- Closes the underside of an indoor robot's base round its wheels. 200 a year.
- Datum: floor under the robot's middle; x left, y rear, z up (mm).
- Chassis underside at z 63, with M4 threads at (±54, ±252) and (±234, ±165). The skirt begins at z 122.
- A bumper hoop surrounds it, inner face at x ±272 and y ±279. Eight 10 mm spacers cross to the chassis at z 104: at x ±172 front and rear, at y ±115 on the flanks. A 3 mm lead enters the front at x -151.
- Drive wheels, hubs, brakes and their mounts fill x ±115 to ±250, y ±83. Casters at (±108, -205) and (0, 205) sweep a radius of 56 at z 60.
- Drop sensors hang below (±165, ±252): 6.4 mm spigot into a 7 mm chassis hole, M3 screws into chassis threads 9 mm either side.
- A sliding block in front needs passages: 12.5 mm springs at x ±27 and a 6 mm plunger at x 0, z 94.5; M4 nuts at x ±58, z 85 and 104. Those at (x, z) -58, 104 and 58, 85 carry cable lugs that reach 11 mm outward.
- Splashes and wiping; no load.

Nothing here carries load, so a thin skin is enough. I vacuum form it from 3 mm ABS, which needs only a one-sided tool at 200 a year. The walls lean 3 degrees to leave the tool, and the lower edge is rounded to 7 mm.

The rim is 269 mm half-wide and 276 half-deep, inside the hoop. The floor is routed away to a flange whose inner edge lies 36 mm inside the rim. It opens further to x ±253 at the hubs and to a 58 mm radius round the casters.

Screw holes are 7 mm for M4, which takes up 1.5 mm of forming error each way. The spacers pass through 13 mm holes, so a knock on the bumper goes to the chassis and not into the skin. Springs get 16 mm holes, the plunger 10, plain nuts 12 and the lugs 19.

The drop sensors' M3 screws get 6 mm holes and their spigots 9.4, for the same 1.5 mm. Holes of 3.4 and 7 mm would give them only 0.2 and 0.3 mm each way, 11.5 mm would give the spacers 0.75 and 18 mm the lugs 1: a tray that is further out wouldn't take sensors or spacers, and the lugs would rub on it. Between a spigot's hole and those of its screws 1.3 mm of skin is left, which is enough where nothing pulls.

CAD program (CadQuery, mm):

```python
"""Tray."""

import math
import cadquery as cq

WALL = 3  # formed ABS
SIDE_DRAFT = 3  # degrees by which the flanks draw in from y 0 to front and rear
COVER_PLAY = 1.5  # the formed tray may lie so far off the chassis's threads
COVER_HOLE = 4 + 2 * COVER_PLAY
TRAY_Z, TRAY_TOP, TRAY_HALF, TRAY_DEPTH, TRAY_CORNER, TRAY_EDGE, TRAY_DRAFT = 60, 120, 269, 276, 67, 7, 3
SEAM_RADIUS = 300  # rounds the outline where the flanks bend, at y 0
TRAY_FLANGE = 36
TRAY_SCREWS = [(a * x, b * y) for x, y in ((54, 252), (234, 165)) for a in (-1, 1) for b in (-1, 1)]
CONTACT_Z = (85, 104)
STUD_X = 58
GUIDE_X = 27
GUIDE_Z = sum(CONTACT_Z) / 2
DROP_SENSOR = (165, 252)
DROP_SCREW_D, DROP_SPIGOT_D = 3, 6.4
WHEEL_BAY = (166, 88)
WHEEL_X = 212
HUB_CAP_END = 37
CASTER_X = 108
CASTER_Y = (-205, 205)
CASTERS = [(CASTER_X, CASTER_Y[0]), (-CASTER_X, CASTER_Y[0]), (0, CASTER_Y[1])]
CASTER_BAY_R = 56
BUMPER_Z = 104
HOOP_HALF = 272
HOOP_DEPTH = 279
HOOP_SCREW_X, HOOP_SCREW_Y, SPACER, EDGE_CABLE_X = 172, 115, (10, 10), -151


def sin(degrees):
    return math.sin(math.radians(degrees))


def cos(degrees):
    return math.cos(math.radians(degrees))


def tan(degrees):
    return math.tan(math.radians(degrees))


def outline(corners, z):
    """A closed wire at height z through corners (x, y, radius)."""
    points, ends = [cq.Vector(x, y) for x, y, _ in corners], []
    for k, (b, corner) in enumerate(zip(points, corners)):
        u, v = (points[k - 1] - b).normalized(), (points[(k + 1) % len(points)] - b).normalized()
        back = corner[2] / math.tan(u.getAngle(v) / 2)
        ends.append(((b + u * back).toTuple()[:2], (b + v * back).toTuple()[:2]))
    wire = cq.Workplane("XY", origin=(0, 0, z)).moveTo(*ends[-1][1])
    for start, end in ends:
        wire = wire.lineTo(*start).tangentArcPoint(end, relative=False)
    return wire.close()


def mirrored(half):
    """Corners on +x, then their images on -x."""
    return [*half, *((-c[0], *c[1:]) for c in half[::-1])]


def flank_x(half, y):
    return half - tan(SIDE_DRAFT) * abs(y)


def base_plan(half, depth, corner, inset, z):
    """The tray's outline, drawn in by inset."""
    half, depth = half - inset / cos(SIDE_DRAFT), depth - inset
    return outline(
        mirrored([
            (flank_x(half, depth), -depth, corner - inset),
            (half, 0, SEAM_RADIUS - inset),
            (flank_x(half, depth), depth, corner - inset),
        ]),
        z,
    )


LUG_STUDS = [(-1, CONTACT_Z[1]), (1, CONTACT_Z[0])]  # side and height of plus and minus
DROP_SENSORS = [(side * DROP_SENSOR[0], end * DROP_SENSOR[1]) for end in (-1, 1) for side in (1, -1)]
DROP_FIXINGS = [(x + end * 9, y) for x, y in DROP_SENSORS for end in (-1, 1)]


def tray_skin(wall=0, past=0):
    """The base tray, or with wall the room in it."""
    plans = [
        base_plan(TRAY_HALF, TRAY_DEPTH, TRAY_CORNER, wall / cos(TRAY_DRAFT) + (TRAY_TOP - z) * tan(TRAY_DRAFT), z).val()
        for z in (TRAY_Z + wall, TRAY_TOP + past)
    ]
    skin = cq.Workplane(obj=cq.Solid.makeLoft(plans, True))
    return skin.faces("<Z").edges().fillet(TRAY_EDGE - wall)


def floor_holes(points, d):
    return cq.Workplane("XY", origin=(0, 0, TRAY_Z - 2 * WALL)).pushPoints(points).circle(d / 2).extrude(4 * WALL)


def tray_opening():
    half, depth, bay = TRAY_HALF - TRAY_FLANGE, TRAY_DEPTH - TRAY_FLANGE, WHEEL_BAY[1] + 4
    quarter = [(flank_x(half, depth), -depth, 40), (flank_x(half, bay), -bay, 8), (WHEEL_X + HUB_CAP_END + 4, -bay, 8)]
    corners = mirrored([*quarter, *((x, -y, r) for x, y, r in quarter[::-1])])
    opening = outline(corners, TRAY_Z - 2 * WALL).extrude(4 * WALL)
    return opening.union(floor_holes(CASTERS, 2 * (CASTER_BAY_R + 2)))


def float_holes():
    """Behind the charge block, for its springs, the switch's plunger, the studs' nuts and both lugs."""
    holes = [(side * GUIDE_X, GUIDE_Z, 16) for side in (-1, 1)] + [(0, GUIDE_Z, 10)]
    holes += [hole for side, z in LUG_STUDS for hole in ((side * (STUD_X + 3), z, 19), (-side * STUD_X, z, 12))]
    front = cq.Plane(origin=(0, -TRAY_DEPTH, TRAY_TOP), xDir=(1, 0, 0), normal=(0, -cos(TRAY_DRAFT), -sin(TRAY_DRAFT)))
    sketch = cq.Workplane(front).workplane(offset=-2.5 * WALL)
    for x, z, d in holes:
        sketch = sketch.moveTo(x, (z - TRAY_TOP) / cos(TRAY_DRAFT)).circle(d / 2)
    return sketch.extrude(4 * WALL)


def flank_holes(d):
    """For the hoop's spacers, square to the flanks."""
    seat = cq.Plane(
        origin=(flank_x(HOOP_HALF, HOOP_SCREW_Y), HOOP_SCREW_Y, BUMPER_Z),
        xDir=(0, 0, 1),
        normal=(cos(SIDE_DRAFT), sin(SIDE_DRAFT), 0),
    )
    hole = cq.Workplane(seat).circle(d / 2).extrude(-4 * WALL)
    return hole.mirror("YZ", union=True).mirror("XZ", union=True)


spacer_hole = SPACER[0] + 2 * COVER_PLAY
end_holes = (
    cq.Workplane("XZ")
    .pushPoints([(-HOOP_SCREW_X, BUMPER_Z), (HOOP_SCREW_X, BUMPER_Z)])
    .circle(spacer_hole / 2)
    .extrude(HOOP_DEPTH, both=True)
)
cable_hole = cq.Workplane("XZ").moveTo(EDGE_CABLE_X, BUMPER_Z).circle(7 / 2).extrude(HOOP_DEPTH)

result = (
    tray_skin()
    .cut(tray_skin(WALL, 1))
    .cut(tray_opening())
    .cut(floor_holes(TRAY_SCREWS, COVER_HOLE))
    .cut(float_holes())
    .cut(floor_holes(DROP_FIXINGS, DROP_SCREW_D + 2 * COVER_PLAY))
    .cut(floor_holes(DROP_SENSORS, DROP_SPIGOT_D + 2 * COVER_PLAY))
    .cut(end_holes)
    .cut(flank_holes(spacer_hole))
    .cut(cable_hole)
)
```
